This is the right side plate of a toy clockwork; 20,000 a year. Places are (y back, z up) from the hip line, in mm.

Running shafts, with pivot diameters: winding arbor 4 at (16, 27); crankshaft 3 at (0, 20); 2 mm pivots at (7.32, 14.77), (−4, 26.93), (−4, 36.23) and (0, 49).

Fixed pins: two 3 mm hip rods with knurled seats at (−5, 0) and (9, 0); three 2 mm pillar ends at (11.39, 43.08), (20, 8) and (−10, 17).

The plate also carries the motor in a tinplate body shell. The shell's wall is at y 27.5, with slots 3.2 high and 1.2 wide at z 6 and 43. Leg rims swing up to z −4.6 at y 14.5. Across, there is 1.65 mm between the shafts' shoulders and the crank.

The heaviest bearing load is about 11 N, from the first gear mesh. The motor is oiled after both plates are on.

Gear centres must repeat from motor to motor, so every bearing and seat is pierced in one press stroke. The plate is DC01 strip, 0.8 mm thick, zinc plated. Even on a 2 mm pivot, 11 N gives 11/(2 × 0.8) = 6.9 MPa, which an oiled steel hole bears easily. Of the 1.65 mm across, 0.15 mm is left as the shafts' play and 0.7 mm for rivet heads.

Running holes have 0.1 mm of play: 4.1, 3.1 and four of 2.1 mm. The hip rods' holes are 3 mm, for their knurls to press into, and the pillars' are 2 mm.

At the rear, two feet, 8 mm wide, reach to y 27.4 and rest against the shell. A 3 mm tab on each goes through its slot and is folded over outside, so the motor needs no screws.

The lower edge is at z −4.2 and slopes up from y 13 to the rear, where the leg's rim rises. Five round windows, 8 to 11 mm across, let the oiler reach the train.

The model, in build123d:

```python
"""Right motor plate, lying flat: x is back, y is up from the hip line, and z runs inward from the plate's outer face.

The heights in the constants count from the table, 89 below the hip line. The tabs are drawn as folded over the shell.
"""

import math
from build123d import *

HIP_Z = 89
CRANK_Z = 109
SHOULDER_Z = 138
HIP_Y, LINK_Y = -5, 9  # the pivots of leg lever and parallel link; the body's weight, at y = 3, keeps both on their pins
TAB_W = 3
ROD_D = 3
STEEL = 0.8  # plates and wheels
PIN_D = 2
PLAY = 0.1
MODULE = 0.5
MAIN_TEETH, PINION_TEETH, WHEEL_TEETH, STAR_PINION_TEETH = 48, 12, 24, 8  # 1:8 to the cranks, 1:3 on to the star wheel
ARBOR_AT = (16, 116)  # so far back that the key passes behind the right arm at every step
STAR_BEARING = 120  # direction from the crankshaft to the star wheel
PALLET_D = 9.3
ARBOR_JOURNAL = 4
TANG_L = 5.2
TANG_R = 0.6
SPRING_T = 0.3
SPRING_PITCH = 0.65
SPRING_HALF_TURNS = 30
SPRING_BEARING = 106  # direction from the arbor to the spring's pillar, which also ties the plates beside the shoulders
PILLAR_D, PILLARS = 3, [(20, 97), (-10, 106)]
PLATE = [(-10, 84.8, 3), (13, 84.8, 3), (24.5, 91, 0), (24.5, 136, 0), (5, 142, 4), (-4.5, 142, 4), (-14.3, 106, 4)]
OIL_WINDOWS = [((0.5, 98), 10), ((12.5, 96.5), 8), ((17.5, 106), 9), ((6, 122), 11), ((18.5, 125.5), 8)]  # place and diameter
MOUNT_Z, MOUNT_Y, MOUNT_W = (95, 132), 27.4, 8  # two feet on each plate, with tabs through the torso's back
CRANK_JOURNAL = 3


def polar(radius, degrees, centre=(0, 0)):
    return centre[0] + radius * math.cos(math.radians(degrees)), centre[1] + radius * math.sin(math.radians(degrees))


def bearing(a, b):
    return math.degrees(math.atan2(b[1] - a[1], b[0] - a[0]))


def walk(start, heading, steps):
    """The edges of a bent wire or strip, and the centre of its last bend. A step is a length, or (degrees to the left, radius)."""
    edges, here, centre = [], start, None
    for step in steps:
        if isinstance(step, tuple):
            turn, radius = step
            side = math.copysign(90, turn)
            centre = polar(radius, heading + side, here)
            middle, there = (polar(radius, heading - side + turn * k, centre) for k in (0.5, 1))
            edges.append(Edge.make_three_point_arc(here, middle, there))
            heading += turn
        else:
            there = polar(step, heading, here)
            edges.append(Edge.make_line(here, there))
        here = there
    return edges, centre


HOLE_D = PIN_D + PLAY
HIP_AT, LINK_AT, CRANK_AT, SHOULDER_AT = (HIP_Y, HIP_Z), (LINK_Y, HIP_Z), (0, CRANK_Z), (0, SHOULDER_Z)
FIRST_CENTRES, SECOND_CENTRES = MODULE * (MAIN_TEETH + PINION_TEETH) / 2, MODULE * (WHEEL_TEETH + PINION_TEETH) / 2
ARBOR_REACH = math.dist(CRANK_AT, ARBOR_AT)
SECOND_AT = polar(SECOND_CENTRES, bearing(CRANK_AT, ARBOR_AT) - math.degrees(math.acos((SECOND_CENTRES**2 + ARBOR_REACH**2 - FIRST_CENTRES**2) / (2 * SECOND_CENTRES * ARBOR_REACH))), CRANK_AT)
STAR_AT = polar(MODULE * (WHEEL_TEETH + STAR_PINION_TEETH) / 2, STAR_BEARING, CRANK_AT)
PALLET_AT = polar(PALLET_D, 90, STAR_AT)
SPRING_START, TANG_BEND_AT = (-TANG_L / 2, 0), (TANG_L / 2, -TANG_R)
SPRING_STEPS = [TANG_L, (bearing((0, 0), TANG_BEND_AT) - 90, TANG_R), *[(-180, math.hypot(*TANG_BEND_AT) + TANG_R + k * SPRING_PITCH / 2) for k in range(SPRING_HALF_TURNS)],
                8, *[(140, PILLAR_D / 2 + SPRING_T / 2 + 0.025)] * 2]
SPRING_EYE = walk(SPRING_START, 0, SPRING_STEPS)[1]
PILLARS_AT = [polar(math.hypot(*SPRING_EYE), SPRING_BEARING, ARBOR_AT), *PILLARS]


def outline(corners):
    """A face from corners (x, y) or (x, y, radius)."""
    points, ends = [Vector(c[0], c[1]) for c in corners], []
    for k, p in enumerate(points):
        radius = corners[k][2] if len(corners[k]) > 2 else 0
        a, b = (points[k - 1] - p).normalized(), (points[(k + 1) % len(points)] - p).normalized()
        half = math.radians(a.get_angle(b)) / 2
        ends.append((p + a * (radius / math.tan(half)), p + (a + b).normalized() * (radius / math.sin(half) - radius), p + b * (radius / math.tan(half))) if radius else (p, None, p))
    edges = []
    for (a, middle, b), (following, _, _) in zip(ends, ends[1:] + ends[:1]):
        edges += [Edge.make_three_point_arc(a, middle, b)] if middle else []
        edges += [Edge.make_line(b, following)] if (following - b).length > 1e-6 else []
    face = Face(Wire(edges))
    return face if face.normal_at().Z > 0 else -face


def strip(start, heading, steps, thickness):
    """The section of a bent strip whose middle follows the steps."""
    sides = []
    for left in (thickness / 2, -thickness / 2):
        sides.append(walk(polar(left, heading + 90, start), heading, [(s[0], s[1] - left * math.copysign(1, s[0])) if isinstance(s, tuple) else s for s in steps])[0])
    face = Face(Wire([*sides[0], *sides[1], Edge.make_line(sides[0][0] @ 0, sides[1][0] @ 0), Edge.make_line(sides[0][-1] @ 1, sides[1][-1] @ 1)]))
    return face if face.normal_at().Z > 0 else -face


def unfolded(steps):
    return [sum(math.radians(abs(s[0])) * s[1] if isinstance(s, tuple) else s for s in steps)]


blank = False
arbor_hole = ARBOR_JOURNAL
way = -1
blank = blank

rear, feet = PLATE[2][0], []
for z in MOUNT_Z:
    feet += [(rear, z - MOUNT_W / 2), (MOUNT_Y, z - MOUNT_W / 2), (MOUNT_Y, z + MOUNT_W / 2), (rear, z + MOUNT_W / 2)]
steps = [(90 * way, STEEL), 2]
bearings = [(ARBOR_AT, arbor_hole + PLAY), (CRANK_AT, CRANK_JOURNAL + PLAY), *((at, HOLE_D) for at in (SECOND_AT, STAR_AT, PALLET_AT, SHOULDER_AT))]
seats = [(HIP_AT, ROD_D), (LINK_AT, ROD_D), *((at, PIN_D) for at in PILLARS_AT)]
with BuildPart() as plate:
    with BuildSketch():
        add(outline([(y, z - HIP_Z, *r) for y, z, *r in [*PLATE[:2], *feet[1:-1], *PLATE[3:]]]))
        for (y, z), diameter in [*bearings, *seats, *OIL_WINDOWS]:
            with Locations((y, z - HIP_Z)):
                Circle(diameter / 2, mode=Mode.SUBTRACT)
    extrude(amount=STEEL)
    for z in MOUNT_Z:
        with BuildSketch(Plane.XZ.offset(HIP_Z - z)):
            add(strip((MOUNT_Y, STEEL / 2), 0, unfolded(steps) if blank else steps, STEEL))
        extrude(amount=TAB_W / 2, both=True)

result = plate.part
```
